Our pool robot's top shell carries a turning pump head and hangs the drive can below. Heights are from the pool floor, radii from the central axis, in mm.

It meets a 350 mm chassis at z 62, inside a rim of 172.5 radius, and must press down the filter's edge, which bends in round four wheels. Four rollers at radius 52.2 run in its 120 mm hole; their 21 mm flanges pass under the lip, top face at z 115.6. A track ring lies on it at z 118.5, out to radius 80.5, with four narrow points running to the rim. Each point has a 5.6 mm vent tube at radius 109 and two 2.6 mm pins, at radii 121 and 154, which are heat-staked under the shell. Two 11 mm stop pegs stand at radius 92, z 114.5, over the two side wheels; the chassis has two 5 mm holes at radius 163, on one diagonal only, for keys that stop the shell from seating a quarter turn out. The can hangs from four lugs at radius 84, z 99, on the diagonals, where 28 mm clips also pull down with 15 N each at radius 169, z 67. A 3.3 mm hole in the can's lid, at radius 69 and 112.5 degrees round from +x, takes a dowel that sets the can's turn.

Lifting pulls with 70 N on the head's cord, 24 to one side of the axis and 67 forward of it. That puts about 60 N on one roller and 25 N on the other front one, while the head's far side bears on the track with 15 N. Trapped air must escape. Sun and chlorine; 30,000 a year.

A large shell that lies in the sun at this volume suits injection-moulded ASA, in a 2.5 mm skin. The outside is part of a 262 mm radius sphere, so the skin is stiff without ribs on show.

The lip round the hole takes the lift. It is 2.5 mm thick, and sixteen ribs and a ring stiffen it from below. The ribs start at radius 66, because the roller flanges sweep out to 62.7. Notches in the ring let air through, and holes at radius 109 empty the pockets over the wheels.

A wavy wall inside comes down to z 62 and presses on the filter's edge. Four gusseted bosses reach down to the can's lugs. Each clip gets a scallop with a bead at z 67, ramped outside to lead the clip over it. The track ring's points lie in seams 1.3 mm deep.

The part in build123d (millimetres):

```python
"""Cover."""

import math
from functools import cache
from build123d import *

WALL = 2.5
DRAFT = 1
RIB_DRAFT = 0.6
CLEAR_29 = 3.3
BOSS_29 = 7
PILOT_35 = 2.9
BOSS_35 = 8
LEAD_IN = 0.4
BODY_R = 175
RIM_Z = 62
DOME_R, DOME_Z = 262, -129.5  # the dome is a part of this sphere
SEAMS = (0, 90, 180, 270)
CORNERS = (45, 135, 225, 315)  # clips, can lugs and filter ribs
SEAM_W, SEAM_DEEP, SEAM_BLEND = 4.4, 1.3, 48
SEAM_KNEE, SEAM_FLARE = 171, 12  # the seams open out at the rim
SEAM_PINS, SEAM_PIN_D, SEAM_PIN_DEEP, SEAM_PIN_GRIP = (121, 154), 2.6, 4, 2.2
VENT_R, VENT_D, VENT_BOSS_D = 109, 3, 5.6  # in the seams, at the top of each wheel bay
SEAT_R, SEAT_Z = 80.5, 118.5
HOLE_R = 60
TRACK_Z = 121
PEG_X = 92
PEG_FOOT_D = 11
PEG_Z = 114.5
PEG_SCREW_Z, LIP_RIBS = 108.5, 16
TONGUE_R, TONGUE_Z = 172.2, 59
KEYS = CORNERS[::2]
KEY_R = 163
KEY_D = 4
KEY_Z = 54.5
CLIP_W, CLIP_PLAY = 28, 1
CLIP_FACE_R = 174.4
CLIP_T = 1.4
SCALLOP_R, SCALLOP_Z, SCALLOP_TOP = 148, 64.5, 96
LEDGE_R, BEAD_R, BEAD_W, BEAD_Z = CLIP_FACE_R - CLIP_T, 165.5, 4.5, 67
BOWL_R = 166
BAY_R, BAY_BLEND = 35, 15
NOTCH_R, NOTCH_AT = 30, 188
WHEEL_AT = 140
CAN_FLANGE_R = 69
CAN_TURN = 90  # the can's turn, and its dowel's; it puts the battery in the can over the line through the side wheels, about which the robot rocks
DOWEL_AT, DOWEL_D = 22.5, 3  # clocks can, lid and cover
LUG_R = 84
LID_FLANGE_Z = 99
LID_TOP = 104
HEAD_R = 78


def tan(angle):
    return math.tan(math.radians(angle))


def polar(r, angle):
    return r * math.cos(math.radians(angle)), r * math.sin(math.radians(angle))


def dome_z(r, depth=0):
    return DOME_Z + math.sqrt((DOME_R - depth) ** 2 - r * r)


def outline(*corners):
    """A face from corners (x, y) or (x, y, radius)."""
    ends, edges = [], []
    for before, corner, after in zip((corners[-1], *corners), corners, (*corners[1:], corners[0])):
        at = Vector(corner[:2])
        if len(corner) == 2:
            ends.append((at, None, at))
            continue
        a, b = (Vector(before[:2]) - at).normalized(), (Vector(after[:2]) - at).normalized()
        half = math.acos(a.dot(b)) / 2
        leg = corner[2] / math.tan(half)
        ends.append((at + a * leg, at + (a + b).normalized() * corner[2] * (1 / math.sin(half) - 1), at + b * leg))
    for (start, middle, end), following in zip(ends, ends[1:] + ends[:1]):
        if middle is not None:
            edges.append(Edge.make_three_point_arc(start, middle, end))
        edges.append(Edge.make_line(end, following[0]))
    return upward(Face(Wire(edges)))


def upward(face):
    return face if face.normal_at().Z > 0 else -face


def oblong(x0, x1, y0, y1, radius=0):
    return outline(*[(x, y, radius) if radius else (x, y) for x, y in ((x0, y0), (x1, y0), (x1, y1), (x0, y1))])


def prism(face, z0, z1, draft=DRAFT):
    """A drafted extrusion: the face at z0, narrowing toward z1."""
    solid = Solid.extrude(face.translate((0, 0, z0)), (0, 0, z1 - z0))
    sides = [f for f in solid.faces() if abs(f.normal_at().Z) < 0.5]
    return solid.draft(sides, Plane((0, 0, z0), z_dir=(0, 0, z1 - z0)), draft) if draft else solid


def post(d, z0, z1, draft=RIB_DRAFT):
    """A round boss or core pin: d across at z0, narrowing toward z1."""
    length, plane = abs(z1 - z0), Plane((0, 0, z0), x_dir=(0.6, 0.8, 0), z_dir=(0, 0, z1 - z0))
    return Solid.make_cone(d / 2, d / 2 - length * tan(draft), length, plane) if draft else Solid.make_cylinder(d / 2, length, plane)


def turned(*corners):
    """A section of corners (r, z) or (r, z, radius), revolved about z."""
    return Solid.revolve(Plane.XZ * outline(*corners), 360, Axis.Z).rotate(Axis.Z, 20)


def hoop(r0, r1, z0, z1, draft=DRAFT):
    """A ring wall: r0 to r1 at z0, thinning toward z1."""
    lean = abs(z1 - z0) * tan(draft)
    return turned((r0, z0), (r1, z0), (r1 - lean, z1), (r0 + lean, z1))


def bore(d, z0, z1, draft=RIB_DRAFT):
    """A hole with a lead-in at its mouth, z0."""
    way = math.copysign(LEAD_IN, z1 - z0)
    return turned((0, z0), (d / 2 + LEAD_IN, z0), (d / 2, z0 + way), (d / 2 - abs(z1 - z0) * tan(draft), z1), (0, z1))


def across(face, x0, x1, draft=0):
    """A section in (y, z), extruded along x."""
    return Plane.YZ * prism(face, x0, x1, draft)


def turns(angles):
    return Locations(*[Rot(Z=a) for a in angles])


@cache
def wavy(inset):
    """The wall of the debris bowl, round the wheel bays and behind the clips."""
    with BuildSketch() as wall:
        Circle(BOWL_R - inset)
        with Locations(*[polar(WHEEL_AT, a) for a in SEAMS]):
            Circle(BAY_R + inset, mode=Mode.SUBTRACT)
        with Locations(*[polar(NOTCH_AT, a) for a in CORNERS]):
            Circle(NOTCH_R + inset, mode=Mode.SUBTRACT)
        fillet([v for v in wall.vertices() if abs(math.hypot(v.X, v.Y) - BOWL_R + inset) < 0.01], BAY_BLEND - inset)
    return upward(wall.face())


@cache
def dome(depth):
    """All that lies more than depth under the dome."""
    r, z0 = DOME_R - depth, RIM_Z - 6
    foot = math.sqrt(r * r - (z0 - DOME_Z) ** 2)
    crown = Edge.make_three_point_arc((foot, z0), (foot / 2, dome_z(foot / 2, depth)), (0, DOME_Z + r))
    section = Face(Wire([crown, Edge.make_line((0, DOME_Z + r), (0, z0)), Edge.make_line((0, z0), (foot, z0))]))
    return Solid.revolve(Plane.XZ * section, 360, Axis.Z).rotate(Axis.Z, 20)


@cache
def star(grow):
    """The sunk middle of the cover, and the four seams that run out of it."""
    half, knee, end, flare = SEAM_W / 2 + grow, SEAM_KNEE - grow * tan(22.5), BODY_R + 10, SEAM_FLARE - grow
    with BuildSketch() as shape:
        Circle(SEAT_R + grow)
        with turns(SEAMS):
            add(outline((SEAT_R / 2, -half), (knee, -half, flare), (end, knee - end - half), (end, end - knee + half), (knee, half, flare), (SEAT_R / 2, half)))
        fillet([v for v in shape.vertices() if math.hypot(v.X, v.Y) < SEAT_R + 5 and min(abs(v.X), abs(v.Y)) > 0.1], SEAM_BLEND - grow)
    return upward(shape.face())


def scallop(grow, end):
    half = CLIP_W / 2 + CLIP_PLAY + grow
    return outline((end, -half), (end, half), (SCALLOP_R - grow, half, half - 0.5), (SCALLOP_R - grow, -half, half - 0.5))


def cover_room(depth):
    """What lies under the cover's skin, which dips with the seams."""
    lining = prism(star(depth), RIM_Z - 5, TRACK_Z + 15, 0) - dome(depth + SEAM_DEEP)
    limit = turned((0, RIM_Z - 4), (BODY_R - depth, RIM_Z - 4), (BODY_R - depth - 1, SEAT_Z - depth), (0, SEAT_Z - depth))
    return (dome(depth) - lining) & limit


def bead_hollow():
    return prism(oblong(BEAD_R + 1.8, BEAD_R + BEAD_W - 0.2, -CLIP_W / 2, CLIP_W / 2), RIM_Z, BEAD_Z - 2.2)


with BuildPart() as cover:
    add(dome(0) & turned((0, RIM_Z), (BODY_R, RIM_Z), (BODY_R - 1.5, SEAT_Z), (0, SEAT_Z)))
    add(prism(star(0), RIM_Z, TRACK_Z + 15, 0) - dome(SEAM_DEEP), mode=Mode.SUBTRACT)  # seams
    add(cover_room(WALL), mode=Mode.SUBTRACT)
    under = dome(WALL - 0.5)
    # The wavy wall presses the filter tray down
    add((prism(wavy(-0.2), 114, RIM_Z, RIB_DRAFT) - prism(wavy(2), RIM_Z - 1, 115, RIB_DRAFT)) & under)
    tongue = turned((TONGUE_R - 1.4, TONGUE_Z), (TONGUE_R - LEAD_IN, TONGUE_Z), (TONGUE_R, TONGUE_Z + 1), (TONGUE_R + 0.1, RIM_Z), (TONGUE_R + 0.8, RIM_Z),
                    (TONGUE_R + 0.8, RIM_Z + 2.5), (TONGUE_R - 1.6, RIM_Z + 5))  # enters the chassis' rim
    add(tongue)
    gap = CLIP_W / 2 + CLIP_PLAY
    with turns(CORNERS):
        add(prism(oblong(BOWL_R - 5, BODY_R + 5, -gap - 5, gap + 5), RIM_Z, TONGUE_Z - 1, 0), mode=Mode.SUBTRACT)
        add(prism(scallop(WALL + 0.6, TONGUE_R + 0.3), SCALLOP_TOP, RIM_Z) & under)
        add(prism(scallop(0.6, BODY_R + 5), SCALLOP_TOP, SCALLOP_Z), mode=Mode.SUBTRACT)
        add(prism(oblong(LEDGE_R, BODY_R + 6, -gap + 0.1, gap - 0.1), RIM_Z, SCALLOP_Z + 0.1, -DRAFT), mode=Mode.SUBTRACT)  # the shut clip's back stops on this ledge
        bead = outline((BEAD_R - 0.2, SCALLOP_Z - 1), (LEDGE_R - 0.3, SCALLOP_Z - 1), (LEDGE_R - 0.4, SCALLOP_Z + 0.6), (BEAD_R + BEAD_W, BEAD_Z, 1.2), (BEAD_R, BEAD_Z, 0.5))
        add(Plane.XZ * prism(bead, -gap - 0.5, gap + 0.5, 0))  # ramped outside, to lead the clip's nose over it
        add(bead_hollow(), mode=Mode.SUBTRACT)
    with turns(KEYS):
        add(turned((0, RIM_Z), (KEY_D / 2, RIM_Z), (KEY_D / 2 - 0.1, KEY_Z + 1), (KEY_D / 2 - 1, KEY_Z), (0, KEY_Z)).translate((KEY_R, 0)))
    # Bosses for the can's lugs, with gussets
    with turns(CORNERS):
        add(post(BOSS_35 + 0.5, SEAT_Z, LID_FLANGE_Z).translate((LUG_R, 0)) & under)
        add(across(outline((-12, SEAT_Z), (12, SEAT_Z), (3, LID_TOP + 1), (-3, LID_TOP + 1)), LUG_R - 2, LUG_R + 2) & prism(oblong(LUG_R - 1, LUG_R + 1, -14, 14), SEAT_Z, LID_TOP) & under)
        gusset = outline((LUG_R, SEAT_Z), (LUG_R + 18, SEAT_Z), (LUG_R + 18, dome_z(LUG_R + 18, WALL)), (LUG_R + 3, LID_TOP + 1), (LUG_R, LID_TOP + 1))
        add(Plane.XZ * prism(gusset, -2, 2, 0) & prism(oblong(LUG_R, LUG_R + 19, -1, 1), SEAT_Z, LID_TOP) & under)
        add(bore(PILOT_35, LID_FLANGE_Z, LID_FLANGE_Z + 15).translate((LUG_R, 0)), mode=Mode.SUBTRACT)
    dowel = turned((0, SEAT_Z - 1), (DOWEL_D / 2 + 0.6, SEAT_Z - 1), (DOWEL_D / 2 + 0.4, LID_TOP + 0.5), (DOWEL_D / 2, LID_TOP + 0.5), (DOWEL_D / 2 - 0.05, LID_TOP - 2.5), (DOWEL_D / 2 - 0.5, LID_TOP - 3), (0, LID_TOP - 3))
    add(dowel.translate(polar(CAN_FLANGE_R, CAN_TURN + DOWEL_AT)))
    # A ribbed ring stiffens the lip that the rollers run under; its notches let the air through
    add(hoop(HEAD_R - 4, HEAD_R - 2, SEAT_Z - 1, SEAT_Z - 6.5))
    with turns(SEAMS):
        add(prism(oblong(HEAD_R - 5, HEAD_R - 1, -VENT_D / 2, VENT_D / 2), SEAT_Z - 7, SEAT_Z - WALL), mode=Mode.SUBTRACT)
    with PolarLocations(VENT_R, len(SEAMS)):
        add(post(VENT_BOSS_D + 0.3, dome_z(VENT_R) - 7, TRACK_Z, 0), mode=Mode.SUBTRACT)
    with PolarLocations(0, LIP_RIBS, 180 / LIP_RIBS):
        add(prism(oblong(HOLE_R + 6, HEAD_R - 3, -0.8, 0.8), SEAT_Z - 1, SEAT_Z - 5.5))
    add(post(2 * HOLE_R + 0.2, SEAT_Z - 5, SEAT_Z + 1), mode=Mode.SUBTRACT)
    with turns((0, 180)):
        add(post(PEG_FOOT_D + 3, PEG_Z - WALL, PEG_Z, 0).translate((PEG_X, 0)) & dome(SEAM_DEEP + 0.3))
    with Locations((PEG_X, 0), (-PEG_X, 0)):
        add(post(PEG_FOOT_D, PEG_Z - WALL + 0.1, PEG_Z, 0))
        add(post(BOSS_29 + 1, PEG_Z - 1, PEG_SCREW_Z))
        add(post(PEG_FOOT_D + 0.4, PEG_Z, TRACK_Z, 0), mode=Mode.SUBTRACT)
        add(post(CLEAR_29, PEG_SCREW_Z - 1, TRACK_Z, 0), mode=Mode.SUBTRACT)
    for r in SEAM_PINS:  # seats for the track ring's pins
        shoulder = dome_z(r) - SEAM_PIN_DEEP
        boss = post(SEAM_PIN_D + 4, dome_z(r) + 3, shoulder - SEAM_PIN_GRIP).translate((r, 0)) & dome(SEAM_DEEP + 0.5)
        with turns(SEAMS):
            add(boss)
            add(post(SEAM_PIN_D + 1.5, dome_z(r) + 3, shoulder).translate((r, 0)), mode=Mode.SUBTRACT)
            add(post(SEAM_PIN_D + 0.2, shoulder, shoulder - SEAM_PIN_GRIP, 0).translate((r, 0)), mode=Mode.SUBTRACT)

result = cover.part
```
